Please design the bearing between a small worm and its gearmotor in a prosthetic digit. It steadies the shaft and keeps the worm's thrust away from the gearhead.

Datum: the wall's face toward the worm, on the shaft's axis.
- The wall is aluminium, 5 mm thick, with a 5 H7 bore. On one side only 0.8 mm of metal is left round the bore.
- The shaft is 2.93 mm in diameter and turns at up to 266 rpm.
- The worm's hardened steel end face, 5.4 mm across, stands 1.03 mm from the wall.
- A gear wheel passes 3.4 mm from the axis.
- The piece goes in from the worm's chamber, which is 8 mm long.

Thrust: 110 N running, 820 N standing still. Greased. 80 a year, two in each hand.

Hardened steel runs on one face and a steel shaft in the bore, so I turn the guide from phosphor bronze.

A flange takes the thrust and hands it straight to the wall, so the press fit carries none of it. It is 1 mm thick, which leaves 0.03 mm to the worm, and 5.6 mm across: wider than the worm's end, and 0.6 mm clear of the wheel. The two faces share about 13 mm². That gives 63 MPa standing; the ring behind it, 5 mm², presses the aluminium with 164 MPa.

The shank is 5.015 mm, just 0.015 mm over the bore, since a heavy press would strain the 0.8 mm of metal beside it; retaining compound does the rest. It is 2.3 mm long, with a 0.2 mm chamfer to start it square. The 3 mm bore gives the shaft 0.07 mm of play. It is countersunk by 0.2 mm at the flange.

The part in CadQuery (millimetres):

```python
"""Thrust guide."""

import cadquery as cq

SHAFT_D = 3
GUIDE_D = 5.6
GUIDE_T = 1
GUIDE_SEAT_D = 5
GUIDE_SEAT_L = 2.3
GUIDE_PRESS = 0.015


def flanged(flange_d, flange_t, shank_d, shank_l, lead_in, bore=0.0):
    """A turned piece with its flange below z = 0 and a chamfered shank above."""
    piece = (
        cq.Workplane("XY")
        .circle(flange_d / 2)
        .extrude(-flange_t)
        .faces(">Z")
        .workplane()
        .circle(shank_d / 2)
        .extrude(shank_l)
        .faces(">Z")
        .edges()
        .chamfer(lead_in)
    )
    if bore:
        piece = piece.faces("<Z").workplane().cskHole(bore, bore + 2 * lead_in, 90)
    return piece


GUIDE = (GUIDE_D, GUIDE_T, GUIDE_SEAT_D + GUIDE_PRESS, GUIDE_SEAT_L, 0.2, SHAFT_D)

result = flanged(*GUIDE)
```
